- One of three uprights that hold the top plate of a small wind turbine above its base.
- Datum: the centre of the post's section at its lower end, x pointing away from the rotor.
- Base plate at z = 0 and top plate at z = 400, both 2 mm thick, each with two 4.5 holes at x = -2, y = +-6.8 for M4 x 12 screws.
- The rotor sweeps to x = -16. The plates' corners end at x = 6.
- Heads of hold-down bolts, 8.5 across, stand on the base at x = -10, y = +-11.
- Owners hang brackets on the outer side with slot-6 hammer nuts for 20 mm profile.
- Load: 7 N sideways at the top, with both ends held: 1.4 N m at each end.
- Outdoors, in rain and frost.
- 4,500 a year.

At 4,500 a year this is 1.8 km of bar with one constant section, so it is an extrusion: 6063-T6, sawn to equal lengths and left bare.

The section is 20 x 10. Its inner face at x = -5 clears the bolt heads and leaves 11 mm to the rotor. The slot faces outward, with a 6.2 mouth and 11 of width behind the lips, so a hammer nut can turn in it.

Two round ports run the full length at the plates' hole positions. They are extruded at 3.3, the core size of M4, so the ends need only a tap and no drilling. An M4 x 12 screw through a 2 mm plate reaches 10 deep, and I tap 12.

The model, in CadQuery:

```python
"""Post."""

import cadquery as cq

M4 = 4
M4_CORE = 3.3
POST_W, POST_T, POST_L, POST_CORNER = 20, 10, 400, 1
SLOT_W, SLOT_LIP = 6.2, 1.6
SLOT_INSIDE, SLOT_SIDE, SLOT_FLOOR, SLOT_DEPTH, SLOT_ROUND = 11, 2.5, 3.2, 7.5, 0.4  # the hammer nut for profile 20, slot 6 turns in it
PORTS, PORT_THREAD = [(-2, -6.8), (-2, 6.8)], 12


def post_extrusion():
    """The extrusion; its slot faces +x, away from the rotor."""
    face, lip = POST_T / 2, POST_T / 2 - SLOT_LIP
    side = [(face, SLOT_W / 2), (lip, SLOT_W / 2), (lip, SLOT_INSIDE / 2), (lip - SLOT_SIDE, SLOT_INSIDE / 2), (face - SLOT_DEPTH, SLOT_FLOOR / 2)]
    slot = (
        cq.Workplane("XY")
        .polyline(side + [(x, -y) for x, y in reversed(side)])
        .close()
        .extrude(POST_L)
    )
    cores = cq.Workplane("XY").pushPoints(PORTS).circle(M4_CORE / 2).extrude(POST_L)
    return (
        cq.Workplane("XY")
        .box(POST_T, POST_W, POST_L, centered=(True, True, False))
        .edges("|Z")
        .fillet(POST_CORNER)
        .cut(slot)
        .edges("|Z")
        .filter(lambda e: abs(e.Center().y) < POST_W / 3)
        .fillet(SLOT_ROUND)
        .cut(cores)
    )


threads = cq.Workplane("XY").pushPoints(PORTS).circle(M4 / 2).extrude(PORT_THREAD)
post = (
    post_extrusion()
    .cut(threads)
    .cut(threads.translate((0, 0, POST_L - PORT_THREAD)))
)

result = post
```
